Six hundred swivel units a year need this turning block, which takes eight air channels at 8 bar from a hollow shaft to M5 hose ports, and wires to six M8 sockets, each 6 mm deep in its M8 × 0.5 thread with leads behind. From the block's underside, the shaft's 44 mm collar ends at 18 mm, with air outlets on a 10 mm radius every 45°, four M4 threads on a 14.5 mm radius, 90° apart and each midway between two outlets, and, on opposite sides midway between threads, holes for 4 mm dowels 14 and 15 mm from the axis; the fixed housing begins at 23 mm, where a V-ring for a 54 mm hub and 7 mm fitted width has to run, and a 12.5 mm slip ring hangs in the centre down to 6 mm. Below, a 46 × 22 mm circuit board and a gripper flange are screwed on, the flange passing on 1,500 N along the axis with 30.8 Nm of tilt, and the block may measure 80 × 80 mm.

Air and wires share one block, so each gets its own sides: four M5 ports at 11.5 mm pitch on each 72 mm side, three M8 sockets at 29 mm pitch on each 74 mm side. That makes 72 × 74 mm, and 22.5 mm of height leaves 0.5 mm to the housing.

Each air outlet of the shaft meets an O-ring recess in the collar's seat. From there a slanted 2 mm drilling runs straight to the drilling behind its port, so no mouth is left to plug.

Two slots 7 mm wide and 11 mm deep, open below, take the sockets' leads to the board. A 13.5 mm hole lets the slip ring's plug through, and a 16 mm seat below takes a rubber bush round its housing.

Four M4 screws hold the block to the shaft, the worst loaded by 1,500/4 + 30.8/(2 × 0.0145) = 1,440 N against some 4 kN of preload. Two unevenly placed dowels let it fit one way only. Milled from 6061-T6 flat bar.

The part in build123d (millimetres):

```python
"""Output block."""

import math
from collections import namedtuple
from build123d import *

PZ = (0, 0, 1)
NZ = (0, 0, -1)
SIDES = (-1, 1)
EDGE = 0.4
Drill = namedtuple("Drill", "d depth tap tap_depth", defaults=(0, 0))  # depth: of the full diameter


def four(x, y):
    return [(i * x, j * y) for i in SIDES for j in SIDES]


def polar(r, angle):
    return r * math.cos(math.radians(angle)), r * math.sin(math.radians(angle))


BODY_H = 55
COLLAR_D = 44
BIG_JOURNAL_Z = 5
MESH_Z = BIG_JOURNAL_Z + BODY_H / 2
CHANNELS = 8
CHANNEL_ANGLES = [(k + 0.5) * 360 / CHANNELS for k in range(CHANNELS)]
RISER_R = 10
RISER_D = 2
HUB_R = 14.5
DOWEL_D = 4
DOWEL_DEEP = 5
DOWEL_PRESS = DOWEL_D - 0.03
HUB_SCREWS = [polar(HUB_R, 45 + 90 * k) for k in range(4)]
HUB_DOWELS = [(0, -14), (0, 15)]  # uneven, so that the output block fits one way only
PORT_RING_D = 5
PORT_RING_DEEP = 0.75
M2_HOLE = Drill(1.6, 7.5, 2, 6.5)
BLOCK_L, BLOCK_W, BLOCK_H, BLOCK_R, BLOCK_GAP = 72, 74, 22.5, 1, 0.5
OUTLET_PITCH, OUTLET_Z, OUTLET_PORT, OUTLET_D = 11.5, 7, Drill(4.2, 7, 5, 5.5), 2.5
OUTLET_ENDS = [(OUTLET_PITCH / 2, 11), (1.5 * OUTLET_PITCH, 6)]  # where the slanted drillings meet those from the ports
COLLAR_SEAT_D = COLLAR_D + 0.04
V_RING_HUB, V_RING_ROOM, V_RING_W = 54, 67, 7  # V-ring VA 55, whose lip runs on the body
SOCKET_PITCH = 29
SOCKET_HOLE = Drill(7.5, 12, 8, 8)
TRENCH_X, TRENCH_L, TRENCH_W, TRENCH_DEEP = 26, 58.5, 7, 11  # pockets for the sockets' leads
WIRE_SLOT_Y, WIRE_SLOT_W, BOARD_RELIEF, BOARD_RELIEF_DEEP = -13.5, 5, (33, 24, 3), 1  # the bundle's way round the board's edge, and air under the copper
PLUG_WAY_D, BUSH_D, BUSH_H, BUSH_DEEP = 13.5, 16, 6, 15  # the slip ring's plug, 13 x 2.8, passes the block; a rubber bush then takes its housing round
M4_CLEAR = 4.5
M4_BORE = (8, 4.4)
FLANGE_H = 16
FLANGE_SCREWS, FLANGE_SCREW_HOLE, FLANGE_DOWELS = four(OUTLET_PITCH, 27), Drill(3.3, 10.5, 4, 8.5), [(0, -27), (0, 25.5)]  # the dowels are uneven, so that the flange fits one way only
BOARD_SCREW_X = 19.8
BLOCK_Z = FLANGE_H
BODY_Z = BLOCK_Z + BLOCK_H + BLOCK_GAP + BODY_H / 2
PINION_Z = BODY_Z - MESH_Z
RECESS_Z = PINION_Z - BLOCK_Z  # floor of the pinion's seat in the output block
V_RING_Z = BLOCK_H + BLOCK_GAP - V_RING_W  # floor of its groove in the output block


def aim(at, z, x=None):
    """The place whose z axis points along z."""
    return Plane(origin=at, x_dir=x, z_dir=z).location


def half_section(points):
    """A face in XZ from (r, z) corners; a third number is the radius of the arc that leads to that corner, positive if it turns left."""
    with BuildSketch(Plane.XZ) as sketch:
        with BuildLine():
            for a, b in zip(points, points[1:] + points[:1]):
                if len(b) > 2:
                    RadiusArc(a[:2], b[:2], -b[2])
                elif math.dist(a[:2], b) > 1e-6:
                    Line(a[:2], b)
        make_face()
    return sketch.sketch


def turned(outline):
    """The solid of an outline that runs from one end of the axis to the other."""
    return Solid.revolve(half_section([(0, outline[0][1]), *outline, (0, outline[-1][1])]).face(), 360, Axis.Z)


def groove(root, outer, z, width):
    return Solid.revolve(half_section([(root / 2, z), (outer / 2, z), (outer / 2, z + width), (root / 2, z + width)]).face(), 360, Axis.Z)


def cut(tool, places, along=PZ):
    """Takes the tool out of the piece that is being built, at each place, with its z axis along the way given."""
    with Locations(*[aim(at, along) for at in places]):
        add(tool, mode=Mode.SUBTRACT)


def drilled(hole, point=118):
    """A drilled hole with its point and its thread; it starts outside the face."""
    tip = hole.depth + hole.d / 2 / math.tan(math.radians(point / 2))
    thread = [(hole.tap / 2, -1), (hole.tap / 2, hole.tap_depth), (hole.d / 2, hole.tap_depth)] if hole.tap else [(hole.d / 2, -1)]
    return turned([*thread, (hole.d / 2, hole.depth), (0, tip)])


def seat(d, depth, edge=EDGE):
    """A flat-bottomed bore with its lead-in."""
    return turned([(d / 2 + edge, 0), (d / 2, edge), (d / 2, depth)] if edge else [(d / 2, 0), (d / 2, depth)])


def on(z, spots):
    return [(x, y, z) for x, y in spots]


RISERS = [polar(RISER_R, angle) for angle in CHANNEL_ANGLES]
OUTLETS = [(i * x, j * y) for x, y in OUTLET_ENDS for i, j in four(1, 1)]
OUTLET_PORTS = [((x, math.copysign(BLOCK_W / 2, y), OUTLET_Z), (0, -math.copysign(1, y), 0)) for x, y in OUTLETS]
OUTLET_DRILLINGS = [(at, along, Drill(OUTLET_D, BLOCK_W / 2 - abs(y) + 0.8)) for (at, along), (_, y) in zip(OUTLET_PORTS, OUTLETS)]
SOCKETS = [((side * BLOCK_L / 2, k * SOCKET_PITCH, OUTLET_Z), (-side, 0, 0)) for side in SIDES for k in (-1, 0, 1)]
TRENCHES = [(side * TRENCH_X, 0) for side in SIDES]
BOARD_SCREWS = [(side * BOARD_SCREW_X, 0) for side in SIDES]


def slanted_drilling(outlet):
    """From the nearest riser of the pinion down to that outlet's drilling."""
    top = Vector(*min(RISERS, key=lambda spot: math.dist(spot, outlet)), RECESS_Z - PORT_RING_DEEP)
    run = Vector(*outlet, OUTLET_Z) - top
    return tuple(top), tuple(run.normalized()), Drill(RISER_D, run.length)


SLANTED_DRILLINGS = [slanted_drilling(outlet) for outlet in OUTLETS]

with BuildPart() as block:
    with BuildSketch():
        RectangleRounded(BLOCK_L, BLOCK_W, BLOCK_R)
    extrude(amount=BLOCK_H)
    chamfer(block.edges().filter_by(Plane.XY), EDGE)
    cut(seat(COLLAR_SEAT_D, BLOCK_H - RECESS_Z), [(0, 0, BLOCK_H)], NZ)
    add(groove(V_RING_HUB, V_RING_ROOM, V_RING_Z, V_RING_W), mode=Mode.SUBTRACT)
    cut(seat(PORT_RING_D, PORT_RING_DEEP, 0), on(RECESS_Z, RISERS), NZ)
    cut(drilled(Drill(DOWEL_PRESS, DOWEL_DEEP)), on(RECESS_Z, HUB_DOWELS), NZ)
    with BuildSketch():
        with Locations(*TRENCHES):
            SlotOverall(TRENCH_L, TRENCH_W, rotation=90)
    extrude(amount=TRENCH_DEEP, mode=Mode.SUBTRACT)
    with BuildSketch():
        RectangleRounded(*BOARD_RELIEF)
    extrude(amount=BOARD_RELIEF_DEEP, mode=Mode.SUBTRACT)
    with BuildSketch():
        SlotCenterPoint((0, WIRE_SLOT_Y / 2), (0, WIRE_SLOT_Y), WIRE_SLOT_W)
    extrude(amount=BUSH_DEEP - BUSH_H, mode=Mode.SUBTRACT)
    cut(seat(PLUG_WAY_D, RECESS_Z, 0), [(0, 0, 0)])
    cut(seat(BUSH_D, BUSH_DEEP - BOARD_RELIEF_DEEP), [(0, 0, BOARD_RELIEF_DEEP)])
    cut(drilled(M2_HOLE), on(0, BOARD_SCREWS))
    cut(seat(M4_CLEAR, BLOCK_H, 0), on(0, HUB_SCREWS))
    cut(seat(*M4_BORE, 0), on(0, HUB_SCREWS))
    cut(drilled(FLANGE_SCREW_HOLE), on(0, FLANGE_SCREWS))
    cut(drilled(Drill(DOWEL_PRESS, DOWEL_DEEP)), on(0, FLANGE_DOWELS))
    for at, along in OUTLET_PORTS:
        cut(drilled(OUTLET_PORT), [at], along)
    for at, along in SOCKETS:
        cut(seat(SOCKET_HOLE.d, SOCKET_HOLE.depth, 0), [at], along)
        cut(seat(SOCKET_HOLE.tap, SOCKET_HOLE.tap_depth, 0), [at], along)
    for at, along, hole in OUTLET_DRILLINGS + SLANTED_DRILLINGS:
        cut(drilled(hole), [at], along)

result = block.part
```
